This part closes the left side of an 18 mm wide, 230 V household circuit breaker against a middle frame, whose seam lies 4.1 mm from the centre plane; the outer face is at 9 mm, and live parts inside reach out to 7.65 mm. Measured forward from the rail floor and up from the rail's centre, the frame's 4 mm bushes enter it by 3 mm at (36.9, 27.2), (35.4, -25.3) and (4.1, ±32.4), each round a 2 mm fastener whose end, 3 mm across, must lie below the face. The first bush is cut flat 0.9 mm in front of its axis and 1.6 mm above it. A fifth fastener at (56.6, -9.2) carries a 14 mm drum that ends 5.6 mm from the centre plane, and a 2 mm pin at (42.5, 7.5) ends at 8 mm. Screwdriver holes of 6.2 mm at heights of ±31.9 have their axes in the seam. We need 2,000,000 a year, from tools without side slides.

It has to insulate, resist fire and locate a pin and a drum, so I mould it in flame-retardant PA6-GF30. The seam passes through the screw holes' axes. Each hole is therefore an open half channel here, and the tool pulls straight, with 0.6° of draft on the main walls.

The floor lies about 7.7 mm from the centre plane, which leaves a wall of about 1.3 mm, or 1.1 mm under the sunk field outside. It is thinner in places: 1.0 mm under the ring groove round the fifth fastener, 0.85 mm where the grip grooves lie over the terminals, and 0.75 mm behind the pin. The grade must therefore hold its V-0 rating at 0.75 mm. Sockets of 4.1 mm, 3.05 mm deep, take the frame's bushes, so the seam has no straight path from live metal to a fastener. Counterbores 4.4 mm wide put the seats for the fasteners' ends at 8.3 mm.

The pin sits in a blind hole 1.55 mm deep, in a 7.2 mm boss, so it stays hidden. The fasteners' ends do show outside, in their counterbores. A 4.8 mm boss round the fifth fastener stops 0.15 mm short of the drum and leaves it free to turn.

CAD program (FreeCAD, mm):

```python
"""Base.

x runs backward from the rail floor, so the brief's forward measures are negative here; y (v) runs up from
the rail's centre. z (w) is measured from the centre plane, and this part lies on its negative side.
"""

import FreeCAD as App
import Part
from FreeCAD import Vector
from math import copysign, cos, radians, sin, tan


def polar(radius, angle, centre=(0, 0)):
    return centre[0] + radius * cos(radians(angle)), centre[1] + radius * sin(radians(angle))


def turned(point, angle, centre=(0, 0)):
    return polar(point[1], angle + 90, polar(point[0], angle, centre))


FRONT, NOSE_ROOT, SHOULDER, BACK = -60.5, -42.5, -39, 5.5
NOSE, END, HEEL = 22.5, 38.8, 36.9  # half heights
SIDE = 9  # half of an 18 mm module
INSIDE, SEAM, WALL, RIB = 7.7, 4.1, 1.4, 1.1
TERMINAL_WEB = 0.45
DRAFT, PLAY, EDGE = 0.6, 0.1, 0.6
RAIL_TOP, HOOK_TIP, LIP_SLOT, LEDGE = 17.6, 16.1, 1.1, -19.8  # rail TH 35, EN 60715
BACK_NOTCH, MARKER_X, MARKER_WIDTH = (5.7, 28.8), -33.8, 3.9
FIELD_DEPTH, GRIP, GRIP_DEPTH = 0.2, (7.3, 1.3), 0.2
GRIPS = [(x, v) for x in (-22.8, -12.6) for v in (31.3, 33.4)] + [(-17.7, -31.3), (-17.7, -33.4)]
HUB, HUB_R, PINHOLE_R, PINHOLE_D = (-56.6, -9.2), 7.2, 5.9, 1.3
RIVETS = [(-36.9, 27.2), (-35.4, -25.3), (-4.1, 32.4), (-4.1, -32.4), HUB]
RIVET_D = 2
RIVET_SEAT = 8.3
COUNTERBORE_D = 4.4
BUSH_R, LAP, VENT_X = 2, 3, (-8.45, -6.75)  # bushes round the rivets and tongues lap the seams
HANDLE_OFF, THROW, HANDLE_REACH, HANDLE_ROOT, HANDLE_TIP = 223, 86, 12.3, 3.1, 1.95
DRUM_R = 7
DRUM_END = 5.6
AXLE_R = 2.4
PIVOT, PIN_D, PIN_LENGTH, SLEEVE_END = (-42.5, 7.5), 2, 16, 6.4
ARM_RING_R = 3.6
TERMINAL_V, COLLAR_D, COLLAR_HEIGHT = 31.9, 8, 1
SCREW_D = 4
SCREW_LENGTH = 9
SCREW_HEAD = (7, 2.6)
DRIVER_D = 6.2
TONGUE_X = -20
TONGUE_T = 1.5
POCKET_V, POCKET_WALL, POCKET_BACK, MOUTH = (27.3, 35.65), 26.2, -13, 5.2
GUARD_END, GUARD_WIDTH = 10.35, 4  # the tail that shuts the mouth behind a raised cage
SLEEVE = (TONGUE_X + GUARD_END + 0.15, POCKET_V[1] - 1.5, 0.9)  # end, inner side and wall of its slot
SCREW_SEAT = TONGUE_X - TONGUE_T / 2 - SCREW_LENGTH
YOKE_END = -31
NEUTRAL_SPAN = (-7.5, -3.7)
GROOVE_X = (1.75, 4.05)
GROOVE_V = (-35.5, -22.5)

seam, floor, face = -SEAM, -INSIDE, -SIDE


def figure(*points, radius=0):
    """A polygon; a third number, or radius, rounds a corner."""
    points = [(x, y, own[0] if own else radius) for x, y, *own in points]
    area = sum(a[0] * b[1] - b[0] * a[1] for a, b in zip(points, points[1:] + points[:1]))
    if area < 0:
        points.reverse()

    def outline(z, inset=0):
        corners = [Vector(x, y, z) for x, y, _ in points]
        path = []
        for i, (_, _, rounding) in enumerate(points):
            u = (corners[i] - corners[i - 1]).normalize()
            v = (corners[(i + 1) % len(corners)] - corners[i]).normalize()
            turn = u.cross(v).z  # positive at a convex corner
            corner = corners[i] + (v - u) * (inset / turn)
            if rounding:
                r = rounding - copysign(inset, turn)
                setback = r * abs(turn) / (1 + u.dot(v))
                centre = corner + (v - u) * (r / abs(turn))
                middle = centre + (corner - centre).normalize() * r
                path.append((corner - u * setback, middle, corner + v * setback))
            else:
                path.append((corner,))
        edges = []
        for i, stop in enumerate(path):
            edges.append(Part.LineSegment(path[i - 1][-1], stop[0]).toShape())
            if len(stop) > 1:
                edges.append(Part.Arc(*stop).toShape())
        return Part.Wire(edges)

    return outline


def block(x0, x1, v0, v1, radius=0):
    return figure((x0, v0), (x1, v0), (x1, v1), (x0, v1), radius=radius)


def oval(centre, length, width):
    def outline(z, inset=0):
        r = width / 2 - inset
        a = Vector(centre[0] - (length - width) / 2, centre[1], z)
        b = Vector(centre[0] + (length - width) / 2, centre[1], z)
        up, right = Vector(0, r, 0), Vector(r, 0, 0)
        return Part.Wire([Part.LineSegment(a - up, b - up).toShape(),
                          Part.Arc(b - up, b + right, b + up).toShape(),
                          Part.LineSegment(b + up, a + up).toShape(),
                          Part.Arc(a + up, a - right, a - up).toShape()])

    return outline


def prism(sketch, start, end, draft=DRAFT):
    """The sketch at w = start, extruded to w = end and narrowing on the way."""
    if not draft:
        return Part.Face(sketch(start)).extrude(Vector(0, 0, end - start))
    return Part.makeLoft([sketch(start), sketch(end, abs(end - start) * tan(radians(draft)))], True, True)


def disc(centre, radius, start, end, draft=DRAFT):
    """A round prism; a negative draft widens it."""
    height = abs(end - start)
    foot, way = Vector(centre[0], centre[1], start), Vector(0, 0, copysign(1, end - start))
    if not draft:
        return Part.makeCylinder(radius, height, foot, way)
    return Part.makeCone(radius, radius - height * tan(radians(draft)), height, foot, way)


def case_outline():
    return figure((FRONT, NOSE, 0.8), (FRONT, -NOSE, 0.8), (NOSE_ROOT, -NOSE), (SHOULDER, -26), (SHOULDER, -END, 0.8),
                  (-10.6, -END), (-4.1, -HEEL), (BACK, -HEEL, 1), (BACK, -21.8), (3.3, LEDGE), (0, LEDGE), (0, RAIL_TOP),
                  (LIP_SLOT, RAIL_TOP), (1.5, HOOK_TIP), (BACK, HOOK_TIP, 0.8), (BACK, HEEL, 1), (-4.1, HEEL), (-10.6, END),
                  (SHOULDER, END, 0.8), (SHOULDER, 26), (NOSE_ROOT, NOSE))


def edge_notches():
    """What runs across the whole width: the handle's way between its two stops, and three grooves."""
    flank = [(0, HANDLE_ROOT + 0.03), (HANDLE_REACH, HANDLE_TIP + 0.03)]
    way = figure(*[turned(p, HANDLE_OFF, HUB) for p in flank],
                 *[turned((x, -y), HANDLE_OFF - THROW, HUB) for x, y in reversed(flank)])
    notches = [prism(way, face, seam), disc(BACK_NOTCH, 1.2, face, seam)]
    for v in (END, -END):
        marker = block(MARKER_X - MARKER_WIDTH / 2, MARKER_X + MARKER_WIDTH / 2, v - 0.4, v + 0.4)
        notches.append(prism(marker, face, seam))
    return notches


def main_room():
    front, nose, back, channel = FRONT + WALL, NOSE - WALL, BACK - WALL, POCKET_BACK + RIB
    end, inner, wall = SLEEVE
    duct = [(channel, POCKET_WALL), (channel, inner - wall), (end + wall, inner - wall), (end + wall, 36.6, 0), (-6.45, 36.1, 0), (-6.45, 29.5, 2.2)]
    return figure((front, nose), (front, -nose), (YOKE_END + 1, -nose, 0), (YOKE_END + 1, -NOSE, 0), (-32.4, -NOSE), (-32.4, -POCKET_WALL),
                  *[(x, -v, *own) for x, v, *own in duct], (-3.2, -29.5), (-3.2, -18.6, 0), (-1, -18.6, 0), (-1, 18.6, 0),
                  (back, 18.6, 0), (back, 26.3), (3.1, 27.5), (3.1, 30.1), (back, 31.3), (back, 35.5), (-1.2, 35.5),
                  (-1.2, 29.5, 2.2), *reversed(duct), (-32.5, POCKET_WALL), (-34.4, 24.3), (-38.7, 24.3), (-41.9, nose), radius=0.5)


def terminal_pockets():
    """For cage and screw head; the wall between them takes the screwdriver's push."""
    head, shank = SCREW_HEAD[0] / 2 + 0.15, SCREW_D / 2 + 0.25
    pockets = []
    for end in 1, -1:
        for x0, x1, v0, v1 in [
            (SCREW_SEAT + RIB, POCKET_BACK, *POCKET_V),
            (SCREW_SEAT, POCKET_BACK, TERMINAL_V - shank, TERMINAL_V + shank),
            (SCREW_SEAT - SCREW_HEAD[1] - 0.25, SCREW_SEAT + PLAY, TERMINAL_V - head, TERMINAL_V + head),
        ]:
            pockets.append(prism(block(x0, x1, end * v0, end * v1), seam, -(2 * SEAM - TERMINAL_WEB)))
    return pockets


def corner_cores():
    cores = [block(SHOULDER + WALL, -34.2, 36, 37.4, 0.4), block(SHOULDER + WALL, -34.2, -37.4, -36, 0.4),
             figure((-41.2, -22.2), (-36.8, -22.2), (-38.7, -24.7), radius=0.5)]
    return [prism(core, seam, -6.4, 0) for core in cores]


def seam_tongues(play):
    """Seats for what stands on the middle frame and enters this part: a bush round each rivet but the drum's, and a lap round each cage's guard."""
    end, inner, wall = SLEEVE
    x, v = RIVETS[0]
    tip = seam - LAP - play
    tongues = []
    for way in 1, -1:
        lap = block(POCKET_BACK - play, end + wall + play, way * (inner - play), way * (POCKET_V[1] + wall + play))
        tongues.append(prism(lap, seam, tip, 0))
    for rivet in RIVETS[2:4]:  # the seat of a back bush is open to the duct
        tongues.append(prism(oval(polar(2, 180, rivet), 5, 2.7), seam, tip, 0))
    for rivet in RIVETS[1:4]:
        tongues.append(disc(rivet, BUSH_R + play, seam, tip, 0))
    flats = prism(block(x - 0.9 - play, 0, 0, TERMINAL_V - DRIVER_D / 2), seam, tip, 0)
    tongues.append(disc((x, v), BUSH_R + play, seam, tip, 0).common(flats))  # flat toward shoulder and screw hole
    tongues.append(prism(block(x - 0.9 - play, x + BUSH_R + play, v, TERMINAL_V - DRIVER_D / 2), seam, tip, 0))
    # the seat reaches up to the screw hole's axis
    tongues.append(prism(block(x - 0.9 - play, x + BUSH_R + play, v, TERMINAL_V), seam, tip, 0))
    return tongues


def collars():
    """The raised rims round the screw holes."""
    outer = SHOULDER - COLLAR_HEIGHT
    width = Part.makeBox(-FRONT, 2 * END, SIDE - SEAM, Vector(FRONT, -END, face))
    rims = []
    for v in (-TERMINAL_V, TERMINAL_V):
        rim = Part.makeCylinder(COLLAR_D / 2, COLLAR_HEIGHT + 0.5, Vector(outer, v, seam), Vector(1, 0, 0))
        rim = rim.makeFillet(0.5, [e for e in rim.Edges if e.CenterOfMass.x < outer + 0.01])
        rims.append(rim.common(width))
    return rims


def seam_openings():
    """Screw holes, wire mouths, plate slots and vents that are halved by a seam."""
    plate_edge = NEUTRAL_SPAN[0] - PLAY / 2
    front = TONGUE_X + TONGUE_T / 2
    openings = []
    for end in 1, -1:
        openings.append(Part.makeCylinder(DRIVER_D / 2, SCREW_SEAT - NOSE_ROOT,
                                          Vector(SCREW_SEAT, end * TERMINAL_V, seam), Vector(-1, 0, 0)))
        mouth = figure((front, end * 35), (front + MOUTH, end * 35), (front + MOUTH, end * 37), (front + MOUTH + 1, end * 40),
                       (front - 1, end * 40), (front, end * 37))
        openings.append(prism(mouth, seam, seam - MOUTH / 2, 0))
        guard = block(POCKET_BACK - 1, SLEEVE[0], end * SLEEVE[1], end * POCKET_V[1])
        openings.append(prism(guard, seam, seam - (GUARD_WIDTH / 2 + 0.25), 0))
        plate = block(front - TONGUE_T - PLAY, front + PLAY, end * 26, end * 27.5)
        openings.append(prism(plate, seam, plate_edge, 0))
    openings.append(prism(block(*VENT_X, -40, -35), seam, seam - 3))  # arc vents
    return openings


def side_field():
    sketch = figure((-31, 40, 0), (-31, 12.5), (-54, 12.5), (-54, HUB[1], 0), (-47.1, HUB[1], 0), (-42.6, -16, 1), (-31, -16),
                    (-31, -40, 0), (1.5, -40, 0), (1.5, -25.5), (-5.5, -25.5), (-5.5, 25.5), (1.5, 25.5), (1.5, 40, 0), radius=1.5)
    return prism(sketch, face, face + FIELD_DEPTH, 45).cut(disc(HUB, 11, face, face + FIELD_DEPTH, -45))


def shell_outside():
    """A shell before it is hollowed."""
    field = face + FIELD_DEPTH
    shell = prism(case_outline(), seam, face)
    rim = min(shell.Faces, key=lambda f: f.CenterOfMass.z).Edges
    shell = shell.makeChamfer(EDGE, rim)
    for collar in collars():
        shell = shell.fuse(collar)
    shell = shell.removeSplitter()
    for notch in edge_notches():
        shell = shell.cut(notch)
    shell = shell.fuse(disc(HUB, HUB_R, seam, face)).removeSplitter()

    hollows = [side_field(), disc(HUB, 7.5, face, face + 0.3, 45).cut(disc(HUB, 3.4, face, face + 0.3, -45))]
    for grip in GRIPS:
        hollows.append(prism(oval(grip, *GRIP), field, field + GRIP_DEPTH, 45))
    for pocket in block(MARKER_X - MARKER_WIDTH / 2, MARKER_X + MARKER_WIDTH / 2, 36.4, 40), block(-1.9, 1, 10.5, 14.5):
        hollows.append(prism(pocket, face, face + 1.3, 0))
    x, v = RIVETS[0]
    hollows.append(prism(oval((x - 2, v), COUNTERBORE_D + 4, COUNTERBORE_D), face, -RIVET_SEAT, 10))
    for at in RIVETS[1:]:
        hollows.append(disc(at, COUNTERBORE_D / 2, face, -RIVET_SEAT, 10))
    for at in RIVETS:
        hollows.append(disc(at, (RIVET_D + PLAY) / 2, face, seam, 0))
    hollows.append(disc(polar(PINHOLE_R, 180, HUB), PINHOLE_D / 2, face, seam, 0))
    for hollow in hollows:
        shell = shell.cut(hollow)
    return shell.removeSplitter()


base = shell_outside()

crank_room = figure((-57, 1.5), (-59.4, -3.2), (-61.1, -5.8), (-62.1, -7.5, 0.8), (-60.9, -9.2), (-59.9, -12.5), (-57, -14))  # for crank and spring
rooms = [main_room(), crank_room, block(*GROOVE_X, *GROOVE_V), block(-1.1, 0.65, GROOVE_V[0], -21.2, 0.4)]
hollows = [prism(room, seam, floor) for room in rooms]
hollows += terminal_pockets() + seam_tongues(PLAY / 2) + corner_cores()
hollows.append(disc(HUB, DRUM_R + 0.3, seam, -(DRUM_END + 0.15), 0))
hollows += seam_openings()
for hollow in hollows:
    base = base.cut(hollow)
base = base.removeSplitter()

axle = disc(HUB, AXLE_R, floor, -(DRUM_END + 0.15), 0).cut(disc(HUB, (RIVET_D + PLAY) / 2, floor, -(DRUM_END + 0.15), 0))
backing = prism(block(-3, -0.5, 9.4, 15.6), floor, -6.6, 0)  # backs the edge pocket
ring = disc(PIVOT, ARM_RING_R, floor, -(SLEEVE_END + PLAY), 0)
for boss in axle, backing, ring:
    base = base.fuse(boss)
base = base.removeSplitter()

pin_top, down = Vector(PIVOT[0], PIVOT[1], -(SLEEVE_END + PLAY)), Vector(0, 0, -1)
sink_r = PIN_D / 2 + 0.3
base = base.cut(Part.makeCylinder(PIN_D / 2 + 0.02, PIN_LENGTH / 2 - SLEEVE_END - PLAY / 2, pin_top, down))
base = base.cut(Part.makeCone(sink_r, 0, sink_r / tan(radians(82 / 2)), pin_top, down))

result = base.removeSplitter()
Part.show(result)
```
